An incubator door is held shut and sealed by a magnetic gasket, a ring of four straight pieces. This job is the upright piece, used on the left and right.

Distances are from the middle of the door. The piece sits on the door's flat inner panel and closes against a flat steel frame, 15.2 mm away when the door is shut. It carries a flexible magnet strip, 9 × 3 mm, whose middle line runs 299 mm from the door's middle. The top and bottom pieces have theirs at 399 mm, and the corners meet at 45°. The steel starts 279 mm out; nearer the middle there is plastic trim.

The door's edge is at 330 mm, and fingers need 20 mm of free depth behind it. The magnets pull about 60 N round the ring, some 17 N on this piece. The frame is folded sheet and not perfectly flat. Expect 5 to 50 °C, condensation and ethanol. Yearly quantity: 2000.

The magnet has to reach a frame that isn't quite flat, so it needs a soft mounting. I extrude one TPE section with a bellows between a glued foot and the magnet's chamber. The bellows walls are 0.6 mm thick and pinched at the waist, so they fold or stretch under the magnet's 17 N.

The chamber is 9.6 × 3.2 mm inside, which lets the strip slide in. Its outer skin is 0.6 mm, because more would weaken the pull. At rest it stands 15.2 mm high and just meets the steel.

A thin lip on the chamber's inner side stands 1.5 mm further out. It bends as the door shuts and seals even where the magnet doesn't quite touch. Its tip lands about 284 mm from the door's middle, on steel and clear of the trim.

The foot is 18 mm wide and leaves 24 mm for fingers. Both ends are mitred at 45° for welding to the neighbours; the piece is 798 mm long at the magnet's middle.

The model, in OpenSCAD:

```openscad
// Gasket stile, lying along X, with its middle at X = 0.
// Y points outward, and Y = 0 is 294 mm from the door's middle.
// Z rises from the door's inner panel toward the steel frame.

$fn = 96;

T = 1;
SS = 0.8;
DOOR_Y = -45;
PANE_T = 4;
SEAL_T = 2;
SPACER = [6, 16];
DOOR_T = T + 2 * (SEAL_T + PANE_T) + SPACER[1] + SS;
GAP = -DOOR_Y - DOOR_T;  // the gasket fills it, and fingers hook into it
GASKET_H = 788;
SQUEEZE = 1.5;
eps = 1;

BELLOWS = GAP - 4.4;
WAIST = (1 + BELLOWS) / 2;
GASKET = [
    [-6, 0], [12, 0], [12, 1], [10.4, 1], [7.4, WAIST], [10.4, BELLOWS],
    [10.4, GAP], [-0.4, GAP], [-0.4, BELLOWS + 0.7],
    [-8.7, GAP + SQUEEZE], [-9, GAP + 1],
    [-0.4, BELLOWS], [2.6, WAIST], [-0.4, 1], [-6, 1]
];
GASKET_ROOMS = [
    [[0.2, BELLOWS + 0.6], [9.8, BELLOWS + 0.6], [9.8, GAP - 0.6], [0.2, GAP - 0.6]],
    [[0.3, 1], [9.7, 1], [6.7, WAIST], [9.7, BELLOWS], [0.3, BELLOWS], [3.3, WAIST]]
];
length = GASKET_H;

module profile() {
    difference() {
        polygon(GASKET);
        for (room = GASKET_ROOMS)
            polygon(room);
    }
}

// plan of the stile, with both ends mitred at 45 degrees
module mitres() {
    back = -9 - eps;
    front = 12 + eps;
    polygon([
        [-length / 2 - back, back], [length / 2 + back, back],
        [length / 2 + front, front], [-length / 2 - front, front]
    ]);
}

intersection() {
    rotate([90, 0, 90])
        linear_extrude(height = 2 * length, center = true)
            profile();
    translate([0, 0, -eps])
        linear_extrude(height = GAP + SQUEEZE + 2 * eps)
            mitres();
}
```
